Inside a gripper's cylinder, a fixed sleeve hangs from the roof round the piston rod. It guides the rod, centres the closing spring, keeps the rod seal in place and stops the piston. Datum: the roof, with distances down into the cylinder.

- Above the roof is a recess 22 mm wide and 10 mm deep; the rod seal fills its upper 5 mm.
- Rod: 13.97 mm, in a bought bush 14 × 16 × 15.
- Spring: 38 mm outside, 30.4 mm inside, pushing up with up to 520 N.
- The piston's hub, 28.5 mm wide, must stop at 31.5 mm with up to 1.05 kN.
- A rubber ring, 24.6 × 18.6 × 3, cushions that stop and must stand 0.5 mm proud of it.
- The cylinder bore is 50 mm.

600 a year are needed.

Four jobs on one axis suit a single turned piece. It is cut from 6061-T6 in two chuckings that run true to each other, then anodised.

A pilot of 22.04 mm presses into the recess. It is 4.5 mm long, so it closes the seal in with 0.5 mm to spare. The bush seat, 16 mm wide and 15 mm deep, starts at the pilot's end, which puts the bush close to the seal.

A flange 40 mm wide and 1.5 mm thick lies against the roof and takes the spring. Below it the 29.5 mm body stands inside the coils with 0.45 mm clearance a side.

The body ends 31.5 mm below the roof, where its rim meets the piston's hub. The contact ring is about 120 mm², so 1.05 kN gives 9 MPa. A recess 24 mm wide and 2.5 mm deep grips the rubber ring and leaves it 0.5 mm proud.

CAD program (CadQuery, mm):

```python
"""Spring guide. Closes the rod seal's recess, carries the rod bush, centres the spring and stops the piston when the jaws are open.

The rim that stops the piston is at z = 0 and z points up, so the roof lies at z = GUIDE_L, 31.51 mm.
"""

import math
import cadquery as cq

EDGE = 0.4  # broken edges and the mouths of seats
CAM_IN, CAM_DOWN = 17.5, 19.5  # the cam pin from the pivot, jaws parallel
CAM_LEAN, CAM_R = math.radians(16.5), 60  # the slot's angle from the rod's line there, and its radius
SWING, OVERTRAVEL = 90, 2  # degrees open, and past parallel, so that the work stops the jaws and not the piston
CAM_CENTRE = (-CAM_IN - CAM_R * math.cos(CAM_LEAN), -CAM_DOWN + CAM_R * math.sin(CAM_LEAN))


def piston_lift(jaw_angle):
    """How far the piston stands above its place with parallel jaws."""
    (x, z), turn = CAM_CENTRE, math.radians(jaw_angle)
    x, z = x * math.cos(turn) + z * math.sin(turn), z * math.cos(turn) - x * math.sin(turn)
    return CAM_DOWN + z - math.sqrt(CAM_R**2 - (x + CAM_IN) ** 2)


STROKE, RESERVE = (math.floor(100 * abs(piston_lift(angle))) / 100 for angle in (SWING, -OVERTRAVEL))  # 36.44 up and 3.05 down
CLIP_Z = 4.5
CLIP_T = 2
ROOF_Z = 106.5
ROD_CLEAR = 14.5
ROD_SEAL_OD = 22
CAP_Z = CLIP_Z + CLIP_T
CAP_H = 8
CAP_DISH_DEPTH = 4
BUFFER_SEAT_D, BUFFER_SEAT_DEPTH = 24, 2.5  # its rim is the metal stop, which is met when the buffer is squeezed by a sixth
PISTON_Z = CAP_Z + CAP_H - CAP_DISH_DEPTH + RESERVE
PISTON_H = 25
GUIDE_FLANGE_D, GUIDE_FLANGE_T, GUIDE_D = 40, 1.5, 29.5
GUIDE_PILOT_H, GUIDE_TIGHT = 4.5, 0.04  # pressed into the rod seal's recess
ROD_BUSH_OD, ROD_BUSH_L = 16, 15
GUIDE_Z = PISTON_Z + PISTON_H + STROKE
GUIDE_L = ROOF_Z - GUIDE_Z

pilot_d = ROD_SEAL_OD + GUIDE_TIGHT
guide = (
    cq.Workplane("XY")
    .circle(GUIDE_D / 2)
    .extrude(GUIDE_L)
    .faces(">Z")
    .workplane()
    .circle(GUIDE_FLANGE_D / 2)
    .extrude(-GUIDE_FLANGE_T)
    .faces(">Z")
    .workplane()
    .circle(pilot_d / 2)
    .extrude(GUIDE_PILOT_H)
)
guide = guide.faces(">Z").workplane().cboreHole(ROD_CLEAR, ROD_BUSH_OD, ROD_BUSH_L)
guide = guide.faces("<Z").workplane().hole(BUFFER_SEAT_D, BUFFER_SEAT_DEPTH)

# both ends, inside and out, then the rod's hole in the buffer seat
guide = guide.faces("<Z or >Z").edges().chamfer(EDGE)
guide = guide.edges(cq.selectors.RadiusNthSelector(0)).edges("<Z").chamfer(EDGE)

result = guide
```
